At each corner of a tracked robot a hollow sleeve swings a flipper, and this part carries the sleeve in the hull's side wall, in mud and rain. Measured outward from the wall's outer face, the wall reaches to −15 and has a 72 mm bore with six M5 threads on an 85 circle; the sleeve runs in a needle bearing 45 × 52 × 12 from −20.9, a ball bearing 50 × 65 × 7 from +6 and a lip seal 55 × 68 × 8 from +14, while a thrust washer of 62 outside diameter bears on the part at −21.4 and the sleeve's own 80 mm flange turns at +23. Gear forces put up to 16 kN on the needle bearing, and 160 pieces are needed a year.

Everything here is round and must share one axis, so it is turned from 6061. The bores step down from the outside: 68 for the seal, 65 for the ball bearing, 61 between, then 52 for the needle cup. All of them can therefore be cut in one holding, which keeps the two bearings in line.

The 16 kN acts on the needle cup, right beside the gear. Over 52 × 12 mm that is 26 MPa, which aluminium bears easily. A 63 mm boss carries this seat 6.4 mm past the wall's inner face, and its end is the track for the thrust washer. Behind it a 72 mm pilot fills the wall's full 15 mm, so the wall takes the radial force and not the screws. A flange of 96 × 7 holds the six M5 screws. The nose is 75 across, 3.5 thick round the seal, and ends at +22, 1 mm short of the turning flange.

CAD program (CadQuery, mm):

```python
"""Hub housing. A needle bearing beside the gear, a bearing 6810 and a seal 55 x 68 x 8.
z runs outward from the hull's middle plane; the wall's outer face lies at z = 135."""

import cadquery as cq

HULL_Y = 135
WALL_T = 15
BAY_Y = HULL_Y - WALL_T
SLEEVE_GEAR_Y = 97
SLEEVE_GEAR_FACE = 15
SLEEVE_NEEDLE = (45, 52, 12)
THRUST_T = 1.5
END_PLAY = 0.1
HOUSING_END = SLEEVE_GEAR_Y + SLEEVE_GEAR_FACE + END_PLAY + THRUST_T
HOUSING_BOSS, HOUSING_NOSE, HOUSING_FLANGE, HOUSING_PILOT, HOUSING_PCD, SLEEVE_BEARING_Y = 63, 157, 7, 72, 85, 141
CLEAR = {2.5: 2.9, 3: 3.4, 4: 4.5, 5: 5.5, 6: 6.6, 8: 9}


def section(*corners):
    """The half section of a turned piece, from corners (diameter, z) or (diameter, z, chamfer)."""
    spots, points = [cq.Vector(c[0] / 2, c[1]) for c in corners], []
    for k, (corner, p) in enumerate(zip(corners, spots)):
        neighbours = spots[k - 1], spots[(k + 1) % len(spots)]
        points += [p + (q - p).normalized() * corner[2] for q in neighbours] if len(corner) > 2 else [p]
    return [(p.x, p.y) for p in points]


def turn(*corners):
    return cq.Workplane("XZ").polyline(section(*corners)).close().revolve(360, (0, 0), (0, 1))


flange, bore, seat_end = HULL_Y + HOUSING_FLANGE, SLEEVE_NEEDLE[1], HOUSING_END + SLEEVE_NEEDLE[2] + 0.5
housing = turn(
    (bore, HOUSING_END, 0.5), (HOUSING_BOSS, HOUSING_END, 0.5), (HOUSING_BOSS, BAY_Y),
    (HOUSING_PILOT - 0.04, BAY_Y, 0.8), (HOUSING_PILOT - 0.04, HULL_Y),
    (96, HULL_Y, 0.5), (96, flange, 0.5), (75, flange),
    (75, HOUSING_NOSE, 0.8), (68, HOUSING_NOSE, 0.5), (68, HOUSING_NOSE - 8),
    (64.98, HOUSING_NOSE - 8, 0.4), (64.98, SLEEVE_BEARING_Y),
    (61, SLEEVE_BEARING_Y), (61, seat_end), (bore, seat_end),
)
holes = (
    cq.Workplane("XY", origin=(0, 0, HULL_Y))
    .polarArray(HOUSING_PCD / 2, 0, 360, 6)
    .circle(CLEAR[5] / 2)
    .extrude(HOUSING_FLANGE)
)

result = housing.cut(holes)
```
